The quadcopter's canopy is screwed down at eight places along the deck's edge. Each place needs something on the deck for the screw to bite in: 160 a year.

Datum: the deck's top edge, x outward, z up. The canopy is 1.5 mm sheet. Its outside starts at the datum and leans inward by 25 degrees from upright. The M3 screw, 8 mm long, goes through a 2 mm clip and the sheet, square to the sheet and 7 mm up the slope. A sponge seal lies on the deck from 0.3 to 5.3 mm inboard, squeezed to 1.3 mm high, and must run on unbroken. The deck is 2 mm thick and has a 4.5 mm hole 9 mm inboard.

Canopy and fittings weigh about 1 kg; at twice their weight each place takes 2.5 N. The squeezed seal pushes the canopy up as well: 2.5 m of it under the sheet's 1.65 mm wide edge, at up to 40 kPa, gives 165 N, or 21 N a place. Together that is 23 N. The canopy comes off for every service, so the thread has to last.

Repeated service rules out a screw cut straight into plastic, so the lug is a nylon block with a hole for a brass M3 insert. The insert enters square to the sloping face, in line with the screw: 7 mm up the canopy's outside comes to 6.25 mm up this face from the deck. The hole is 4 mm wide and 5.5 mm deep, which leaves 1.5 mm behind a 4 mm insert for the screw's end.

I print it in nylon powder: the slanted face and the undercut toe cost nothing that way, and the 23 N is small for any block that can hold the insert.

The face stands 0.1 mm behind the sheet. The block is 12 mm wide and 10 mm high, and reaches 15 mm inboard for glue area. Its toe is cut away 1.3 mm high as far as 5.6 mm inboard, so the seal passes under it. A 4 mm peg, 1.8 mm long, drops into the deck's hole. It ends short of the deck's underside. With 0.25 mm of play all round it sets the lug's place only roughly: the lug can still turn, or move out by more than the 0.1 mm gap to the sheet. So while the glue cures the lug is held down on the seal, pushed inboard and square to the deck's edge.

The model, in FreeCAD:

```python
"""Canopy lug."""

import math
import FreeCAD as App
import Part
from FreeCAD import Vector

BOND = 0.1
INSERT_D, INSERT_L = 4, 4  # brass heat-set insert M3
WALL = 1.5
DECK_T = 2
FLANK_LEAN = 25
SEAL_W = 5
SEAL_IN = 0.3
SEAL_FIT = 1.3
CLIP_SCREW = 7
LUG_W, LUG_DEPTH, LUG_H, LUG_PEG, LUG_PEG_IN = 12, 15, 10, 4, 9
CLIP_FACE = App.Placement(Vector(0, 0, 0), App.Rotation(Vector(0, 1, 0), 90 - FLANK_LEAN)) * App.Placement(Vector(-CLIP_SCREW, 0, 0), App.Rotation())  # on the canopy's outside, CLIP_SCREW up the slope from the deck's top edge, z along the screw
LUG_FACE = CLIP_FACE * App.Placement(Vector(0, 0, -WALL - BOND), App.Rotation())

lean = math.radians(FLANK_LEAN)
foot = -(WALL + BOND) / math.cos(lean)
seal_x = -(SEAL_W + 2 * SEAL_IN)
profile = [
    (seal_x, 0), (seal_x, SEAL_FIT), (foot - SEAL_FIT * math.tan(lean), SEAL_FIT),  # the seal runs on under its toe
    (foot - LUG_H * math.tan(lean), LUG_H), (-LUG_DEPTH, LUG_H - 2), (-LUG_DEPTH, 0),
]
points = [Vector(x, -LUG_W / 2, z) for x, z in profile]
lug = Part.Face(Part.makePolygon(points + points[:1])).extrude(Vector(0, LUG_W, 0))

peg_l = DECK_T - 0.2
peg = Part.makeCylinder(LUG_PEG / 2, peg_l, Vector(-LUG_PEG_IN, 0, -peg_l))
lug = lug.fuse(peg).removeSplitter()

hole_l = INSERT_L + 1.5
hole = Part.makeCylinder(INSERT_D / 2, hole_l, Vector(0, 0, -hole_l))
lug = lug.cut(hole.transformed(LUG_FACE.toMatrix()))

result = lug
Part.show(result)
```
